A robot's head tilts on a fixed neck. A servo drives and carries one side; you design the free bearing of the other side, fixed to the plate behind the face. Datum: middle of the face, x to the side, y back, z up.

The tilt axis runs along x at y 23.1, z -11.3. The neck holds a plain bush with a 6.0 bore from x -10 to x -4; its flange faces outward at x -10. The face plate has two seats at y 14.4, bored 1.5 for thread-forming screws of 2 at x -31.5, z ±22.5. The servo's side is already screwed down when this piece goes on, so the bush's place varies by a tenth or so.

It also carries a stick-on 2.4 GHz antenna, 14 deep and 18 high, on a flat that faces outward; no metal near it. Board plugs begin at y 37.

In a fall the journal takes about 100 N across. 5,000 a year.

The bush's place is set by the servo's side, so this piece must follow it. It has no locating pegs: its journal enters the bush first, and 2.3 holes round 2 mm screws let the feet settle before they are tightened. That frees it along x and z only. Along y the seats hold it, and a journal of 5.9 would have just 0.05 of play each way for a bush that varies by a tenth. At 5.8 it has 0.1 each way.

The journal is 5.8 across and 5 long, with a chamfered end, and runs in the 6.0 bore. The plate's face stands 0.2 off the bush's flange. In the fall, 100 N at about 2.35 mm from the root gives 235 N mm / 18.3 mm3 = 13 MPa, which PC-ABS carries easily. A blind hole of 2.6 from behind keeps the journal from sinking as it cools.

The wall is 2 mm thick and reaches back to y 34, so the antenna finds its flat above the axis, on plastic. Two ribbed feet, 8 wide, reach outward to the seats. In a fall that drives the journal back, off the seats, the lower one takes 75 N of the 100. With its screw at x -31.5, 23.65 mm from the load, that would give 1774 N mm / 26 mm3 = 68 MPa, and PC-ABS yields at about 55. The foot would also pry on its end, 3.5 beyond the screw, and pull the screw with 75 x 27.15 / 3.5 = 580 N. So the lower foot's hole is at x -17, 9.15 mm from the load: 686 N mm / 26 mm3 = 26 MPa, and 75 x 27.15 / 18 = 113 N. The upper foot takes only 25 N, so its screw stays at x -31.5, with 23 MPa and 194 N.

I ask the face plate's designer to move the lower seat's boss, with its 1.5 bore, from x -31.5 to x -17, and to keep the seat itself out to x -35, where the foot's end presses on it. Until that bore has moved, the lower screw has nothing to hold in, so this piece must not be made before.

The mould draws along the axis, so no seam crosses the running surface. A slide forms the holes in the feet.

CAD program (CadQuery, mm):

```python
"""Pivot plate. It goes on after the servo's bracket is screwed down: its journal finds the bush, and its screws then hold it there."""

import math
import cadquery as cq

SLOPE = math.tan(math.radians(0.7))  # draft of ribs, bosses and bores
CLEAR = 2.3
NECK_W = 15
PIVOT_Y, PIVOT_DROP = 23.1, 11.3  # the tilt axis in the head
FOOT_X, FOOT_Z, FOOT_Y, FOOT_W, BRACKET_T, BRACKET_BACK = 31.5, 22.5, 14.4, 8, 2, 34
LOW_SCREW_X = 17  # the lower foot takes most of a fall, so its screw stands closer to the journal
HORN_T = 1.5
BUSH_X = -NECK_W / 2 - HORN_T
PIVOT_PLATE_X, JOURNAL_D, JOURNAL_L = BUSH_X - 1.2, 5.8, 5


def bar(y, z, width):
    """A bar from the feet's ends into the plate, between a pair of y and around z; it has that size at its end and is drafted toward the plate."""
    end = -(FOOT_X + 3.5)
    length = PIVOT_PLATE_X - 1 - end
    height, more = y[1] - y[0], 2 * SLOPE * length
    return (
        cq.Workplane("YZ", origin=(end, (y[0] + y[1]) / 2, z))
        .rect(height, width)
        .workplane(offset=length)
        .rect(height + more, width + more)
        .loft(ruled=True)
    )


# A wall across the tilt axis, and two ribbed feet
edge = FOOT_Z + FOOT_W / 2 + 0.8
part = (
    cq.Workplane("YZ", origin=(PIVOT_PLATE_X, 0, 0))
    .polyline([
        (FOOT_Y, -edge),
        (BRACKET_BACK - 6, -edge),
        (BRACKET_BACK, -edge + 6),
        (BRACKET_BACK, edge - 12),
        (BRACKET_BACK - 10, edge),
        (FOOT_Y, edge),
    ])
    .close()
    .extrude(-BRACKET_T)
)
above_base = cq.Workplane("XY", origin=(0, FOOT_Y, 0)).box(100, 40, 100, centered=(True, False, True))
for t in (-1, 1):
    foot = bar((FOOT_Y - 1, FOOT_Y + BRACKET_T), t * FOOT_Z, FOOT_W).intersect(above_base)
    rib = bar((FOOT_Y + 1, FOOT_Y + 8.6), t * (FOOT_Z + FOOT_W / 2 - 0.4), 1.5)
    part = part.union(foot).union(rib)

screws = (
    cq.Workplane("XZ", origin=(0, FOOT_Y - 1, 0))
    .pushPoints([(-LOW_SCREW_X, -FOOT_Z), (-FOOT_X, FOOT_Z)])
    .circle(CLEAR / 2)
    .extrude(-4)
)
part = part.cut(screws)

# The journal, with a drafted bore for its screw
journal = (
    cq.Workplane("YZ", origin=(PIVOT_PLATE_X, PIVOT_Y, -PIVOT_DROP))
    .circle(JOURNAL_D / 2)
    .extrude(JOURNAL_L)
    .faces(">X")
    .edges()
    .chamfer(0.5)
)
bore_l = JOURNAL_L - 1.6 + 3
bore = cq.Solid.makeCone(
    2.6 / 2,
    2.6 / 2 + SLOPE * bore_l,
    bore_l,
    cq.Vector(PIVOT_PLATE_X + JOURNAL_L - 1.6, PIVOT_Y, -PIVOT_DROP),
    cq.Vector(-1, 0, 0),
)

result = part.union(journal).cut(cq.Workplane(obj=bore))
```
